- A hand tool without earth needs a second barrier between its 230 V armature winding and the shaft, which touches the metal gear head. This part is that barrier, and it also carries the core's torque, 0.38 N m at 21,000 rpm.
- Datum: the core's front face; distances in mm rearward.
- Shaft: 11.5 up to -3, 10 from -2 to 70, 9 from 71 to 98; knurled at the front.
- Core: 0 to 58, bore 12.5, with two opposite round notches 0.6 deep.
- Winding heads: from -13 to the core, 15.4 across inside; behind the core, 14.4 across inside.
- Commutator: 73 to 89, bore 11.5, glued on.
- Free length: the fan ends at -30, the rear bearing begins at 98.
- Hot windings, carbon and steel dust.
- 4,000 a year.

Core and shaft leave only 1.25 mm between them, and that gap must be filled without voids while both stay true to each other. So I mould the insulation in place: shaft and core are laid in the mould, and BMC is pressed in between. It is a thermoset, so hot windings do not soften it.

The sleeve runs from 23 mm ahead of the core to 97.5 mm behind its front face. Dust can make a surface conduct, so the ends reach well past the live parts: 10 mm beyond the front winding head and 8.5 mm beyond the commutator.

In front of the core it thickens to 15 mm across, which just passes inside the winding head and leaves 1.75 mm over the thicker shaft. Under the commutator it is 11.48 mm, a sliding fit for glue.

The BMC fills the core's two notches and so keys it against turning. Shear at the shaft is small: 380/(2π x 5² x 58) = 0.04 MPa.

The model, in CadQuery:

```python
"""Shaft insulation. z runs rearward from its front end, so the core's front face is at z = 23.

Values named _X count rearward from the spindle's axis, which lies 93 ahead of the core's front face.
"""

import cadquery as cq

B629 = (9, 26, 8)
B607 = (7, 19, 6)
FRONT_BEARING_X = 42
REAR_BEARING_X = 191
RETAINER_X = FRONT_BEARING_X + B629[2]
PINION_BORE = 7
PINION_DEPTH = 9
STACK_X = 93
STACK = 58
SLOTS = 12
SHAFT_D = 11.5
WAIST_D = 10
TAIL_D = 9
SLEEVE_D = 12.5
SLEEVE_X = 70
MAGNET = (5, 12, 4)
MAGNET_X = REAR_BEARING_X + B607[2] + 1
COMMUTATOR_X = 166
COMMUTATOR_BORE = 11.5


def revolved(profile):
    """A piece that is one revolve about z of corners (radius, z)."""
    return cq.Workplane("XZ").polyline(profile).close().revolve(360, (0, 0, 0), (0, 1, 0))


def shaft_profile():
    nose, front, rear = [d / 2 for d in (PINION_BORE + 0.02, B629[0] + 0.006, B607[0] + 0.006)]
    middle, waist, tail, stub = SHAFT_D / 2, WAIST_D / 2, TAIL_D / 2, MAGNET[0] / 2 - 0.03
    start, end = FRONT_BEARING_X - PINION_DEPTH + 1, MAGNET_X + MAGNET[2]
    return [(0, start), (nose - 0.4, start), (nose, start + 0.6), (nose, FRONT_BEARING_X), (front, FRONT_BEARING_X), (front, RETAINER_X), (middle, RETAINER_X),
            (middle, STACK_X - 3), (waist, STACK_X - 2), (waist, COMMUTATOR_X - 3), (tail, COMMUTATOR_X - 2), (tail, REAR_BEARING_X), (rear, REAR_BEARING_X),
            (rear, MAGNET_X - 0.6), (rear - 0.4, MAGNET_X), (stub, MAGNET_X), (stub, end), (0, end)]


def core_bore():
    """The bore of the armature core, with two notches that key it to the insulation."""
    return (
        cq.Sketch()
        .circle(SLEEVE_D / 2)
        .parray(SLEEVE_D / 2 - 0.4, 180 / SLOTS, 360, 2)
        .circle(1)
        .reset()
        .clean()
    )


r, neck = SLEEVE_D / 2, COMMUTATOR_BORE / 2 - 0.01
seat, step, end = [x - SLEEVE_X for x in (STACK_X, COMMUTATOR_X, REAR_BEARING_X - 0.5)]
sleeve = (
    revolved([(0, 0), (r + 1.25, 0), (r + 1.25, seat), (r, seat), (r, step), (neck, step), (neck, end), (0, end)])
    .union(cq.Workplane("XY", origin=(0, 0, seat)).placeSketch(core_bore()).extrude(STACK))
    .cut(revolved(shaft_profile()).translate((0, 0, -SLEEVE_X)))
)

result = sleeve
```
